In a vacuum chamber, a pull-out tray has a roller at each rear corner. Design the rail for one side. Widths count from the chamber's centreline, lengths from the rail's front.

- The roller, 50 mm in diameter with a 3 mm chamfer on its outer rim, runs between 176 and 192 mm out, from the rear wall at 1,140.5 mm until its axle is at 365 mm.
- It pushes up with 460 N or down with 220 N.
- Four sills, 9.53 mm thick, lie 230 mm apart, centred on the rail's length. Each has a tab 10 mm wide and 2 mm high, 158 mm out. The rail must space these frames for welding. A fifth carries the front 4 mm.
- A glide block, loaded with 700 N, is held by two M4 screws on the 158 mm line, 28 mm apart and centred 50 mm from the front.
- Nothing may reach beyond 210 mm out.
- 200 a year, half for each side.

The roller pushes both up and down, so the rail has to enclose it. I bend 3.04 mm S235 sheet into a J: a 50 mm foot on the sills, an upright back and a 20 mm lip over the roller. The inside height is 51 mm, which gives the 50 mm roller 1 mm of play. The bends have an inside radius of 3 mm, which the roller's chamfer clears. The back's outer face lies 196 mm out, within the room allowed.

The foot is wide enough to reach the tabs on the 158 mm line. Four laser-cut slots, 10.13 x 10.3 mm, drop over them and set the frames' spacing. The tabs are 2 mm high and stay below the foot's upper face.

The glide's screws go into M4 threads tapped straight into the foot, about four turns deep. I tap both ends. Turned end for end, the same rail then serves the other side, so the shop makes 200 of one piece and no left and right versions.

The model, in build123d:

```python
"""Shelf rail. Lies on its back; it is tapped at both ends, and so serves either side.

The origin is at mid-length and mid-height on the back's outer face, 196.04 mm out from the chamber's centreline.
Z points to that centreline, Y runs along the rail, and the foot is on the -X side.
"""

from build123d import *

SHEET = 1.9
RAIL_SHEET = 3.04
PLATE = 9.53
LENGTH = 1150
FRAMES, FRAME_PITCH = 4, 230  # inner frames carry the air's load on the walls
SHELF_PLAY = 1
AXLE_LENGTH = 352
ROLLER_D = 50
ROLLER_WIDTH = 16
RAIL_LENGTH, RAIL_FOOT, RAIL_LIP = LENGTH - PLATE, 50, 20
RAIL_HEIGHT = ROLLER_D + SHELF_PLAY + 2 * RAIL_SHEET
RAIL_X = AXLE_LENGTH / 2 + ROLLER_WIDTH + SHELF_PLAY + RAIL_SHEET
TRACK_X = 158  # line of the glides' screws and the frames' tabs
TAB_WIDTH = 10
RAIL_SLOT = (PLATE + 0.6, TAB_WIDTH + 0.3)  # over the tabs, these space and square the frames
GLIDE_Y = 50
GLIDE_SCREWS = 28


def channel(width, height, thick=SHEET):
    """Section of a sheet bent to a U, its back on the x axis."""
    with BuildSketch() as section:
        with Locations((0, height)):
            RectangleRounded(width, 2 * height, 2 * thick)
            RectangleRounded(width - 2 * thick, 2 * (height - thick), thick, mode=Mode.SUBTRACT)
        split(bisect_by=Plane.XZ.offset(-height))
    return section.sketch


with BuildPart() as rail:
    with BuildSketch(Plane.XZ):
        add(channel(RAIL_HEIGHT, RAIL_FOOT, RAIL_SHEET))
        with Locations((0, RAIL_LIP)):
            Rectangle(RAIL_HEIGHT, RAIL_FOOT, align=Align.MIN, mode=Mode.SUBTRACT)
    extrude(amount=RAIL_LENGTH / 2, both=True)
    with BuildSketch(Plane.YZ), Locations((0, RAIL_X - TRACK_X)):
        with GridLocations(FRAME_PITCH, 0, FRAMES, 1):
            Rectangle(*RAIL_SLOT)
        with GridLocations(RAIL_LENGTH - 2 * GLIDE_Y, 0, 2, 1), GridLocations(GLIDE_SCREWS, 0, 2, 1):
            Circle(4 / 2)
    extrude(amount=-RAIL_HEIGHT, mode=Mode.SUBTRACT)

result = rail.part
```
